The battery of a small robot is pushed in from below, through an opening in the frame's floor, and a hatch closes under it. This part stops it from above. Heights in mm from the floor's upper face.

- Pack: 56 wide, 69 long, 150 g, with its top at 16. It may not be pressed by hard edges.
- A foam pad, 36 x 18 and 4 thick, goes between pack and part, and should be squeezed to about 2.7.
- The floor has M3 threads 37 to each side of the pack's middle; walls stand at 43.
- A circuit board lies at 25, with wires under it.
- It must hold the pack through shocks of 20 g, also upside down.
- It stays in place when the pack is changed.
- Five a year.

A bent strip does this with two screws and no tooling. I laser-cut it from 1 mm 5052-H32, which bends to a 1 mm inside radius, and fold it into a hat 20 mm wide.

The inside height is 16 + 2.7 = 18.7 mm, so the pad is squeezed by the right amount once the hatch is closed under the pack. The top then lies at 19.7, and 5.3 mm stays free under the board for wires. Inside, the strap is 57.2 wide, 0.6 more than the pack on each side, so the pack slides up without catching. The feet reach out to 41, short of the walls, with 3.4 mm holes at 37.

At 20 g the pack pushes with 29 N, spread by the pad. Counted as free at its ends, the top bends with 14.7 x 19.6 / 3.33 = 86 MPa, under half of what the sheet yields at.

CAD program (CadQuery, mm):

```python
"""Battery strap."""

import cadquery as cq

CLEAR = {2: 2.2, 2.5: 2.9, 3: 3.4, 4: 4.5}
FLOOR_T = 3
PACK = (69, 56, 19)
STRAP_T = 1
STRAP_W = 20
STRAP_HALF = 28.6
STRAP_FOOT = 41
STRAP_SCREW_Y = 37
PAD_SQUEEZED = 2.7

STRAP_H = PACK[2] - FLOOR_T + PAD_SQUEEZED
BEND_IN = STRAP_T
BEND_OUT = BEND_IN + STRAP_T

strap = (
    cq.Workplane("XZ", origin=(0, STRAP_W / 2, 0))
    # Underside, from the left foot to the right
    .moveTo(-STRAP_FOOT, 0)
    .lineTo(-STRAP_HALF - BEND_OUT, 0)
    .tangentArcPoint((BEND_OUT, BEND_OUT))
    .lineTo(-STRAP_HALF, STRAP_H - BEND_IN)
    .tangentArcPoint((BEND_IN, BEND_IN))
    .lineTo(STRAP_HALF - BEND_IN, STRAP_H)
    .tangentArcPoint((BEND_IN, -BEND_IN))
    .lineTo(STRAP_HALF, BEND_OUT)
    .tangentArcPoint((BEND_OUT, -BEND_OUT))
    .lineTo(STRAP_FOOT, 0)
    # Upper side, back to the left foot
    .lineTo(STRAP_FOOT, STRAP_T)
    .lineTo(STRAP_HALF + STRAP_T + BEND_IN, STRAP_T)
    .tangentArcPoint((-BEND_IN, BEND_IN))
    .lineTo(STRAP_HALF + STRAP_T, STRAP_H + STRAP_T - BEND_OUT)
    .tangentArcPoint((-BEND_OUT, BEND_OUT))
    .lineTo(-STRAP_HALF - STRAP_T + BEND_OUT, STRAP_H + STRAP_T)
    .tangentArcPoint((-BEND_OUT, -BEND_OUT))
    .lineTo(-STRAP_HALF - STRAP_T, STRAP_T + BEND_IN)
    .tangentArcPoint((-BEND_IN, -BEND_IN))
    .lineTo(-STRAP_FOOT, STRAP_T)
    .close()
    .extrude(STRAP_W)
)

# Screw holes in the feet
screws = (
    cq.Workplane("XY")
    .pushPoints([(-STRAP_SCREW_Y, 0), (STRAP_SCREW_Y, 0)])
    .circle(CLEAR[3] / 2)
    .extrude(STRAP_T)
)

result = strap.cut(screws)
```
